This part ends a DN100 stainless coolant hose and bolts it to a fixed header; 300 are needed a year. Measured from the gasket face, the header's standard asks for a raised face 157.2 mm across and 1.6 mm high, then a body 228.6 mm across and 22.4 mm thick, with eight 19.05 mm holes on a 190.5 mm circle for nuts 31 mm over the corners. On the other side, no more than 40 mm from the gasket face, sits the hose's flat stainless end, with a 103 mm bore and 121 mm outside; it must be joined permanently and leak-tight, and the joint needs a flat land out to 129 mm. Water-glycol at 10 bar wets the bore, and the hose pulls with 9.5 kN.

The header fixes the outline, drilling and face, which leaves the bore and the hose side to me. I choose low-carbon 316, which welds to the hose and suits the coolant. The bore is 103 mm, equal to the hose's, so there is no step in the flow and one plug can centre both for welding.

A hub 134.9 mm across and 6 mm high carries the weld. Its 1.5 mm top round leaves a flat 131.9 mm across, enough for the 129 mm land. The nuts clear the hub by about 12 mm. The same radius at the hub's root avoids a sharp inner corner.

At 300 a year a forging die is hard to justify. A ring is plasma-cut from plate, turned on both sides and drilled in a jig. The total height of 30 mm comes out of 31.75 mm plate with stock on both faces. The rim has 1 mm chamfers; the holes and the bore's gasket edge have 0.5 mm.

CAD program (CadQuery, mm):

```python
"""Flange."""

import cadquery as cq

core_bore = 103
flange_d = 228.6
flange_t = 22.4
bolt_circle = 190.5
bolt_hole_d = 19.05
bolts = 8
raised_d = 157.2
raised_h = 1.6
hub_d = 134.9
hub_h = 6
hub_round = 1.5
rim_break = 1
edge_break = 0.5
flange_top = raised_h + flange_t
hose_z = flange_top + hub_h


def half_section(*points):
    """The outline to revolve, from (diameter, height) points."""
    return cq.Workplane("XZ").polyline([(d / 2, z) for d, z in points]).close()


def corners(body, diameter):
    """The circular edges of the body with this diameter."""
    return body.edges("%CIRCLE").filter(lambda e: abs(e.radius() - diameter / 2) < 1e-3)


flange = half_section(
    (core_bore, 0), (raised_d, 0), (raised_d, raised_h), (flange_d, raised_h),
    (flange_d, flange_top), (hub_d, flange_top), (hub_d, hose_z), (core_bore, hose_z),
).revolve(360, (0, 0, 0), (0, 1, 0))
flange = corners(flange, hub_d).fillet(hub_round)
flange = corners(flange, flange_d).chamfer(rim_break)
flange = corners(flange.faces("<Z"), core_bore).chamfer(edge_break)

flange = (
    flange.copyWorkplane(cq.Workplane("XY", origin=(0, 0, flange_top)))
    .polarArray(bolt_circle / 2, 0, 360, bolts)
    .hole(bolt_hole_d)
)
flange = corners(flange, bolt_hole_d).chamfer(edge_break)

result = flange
```
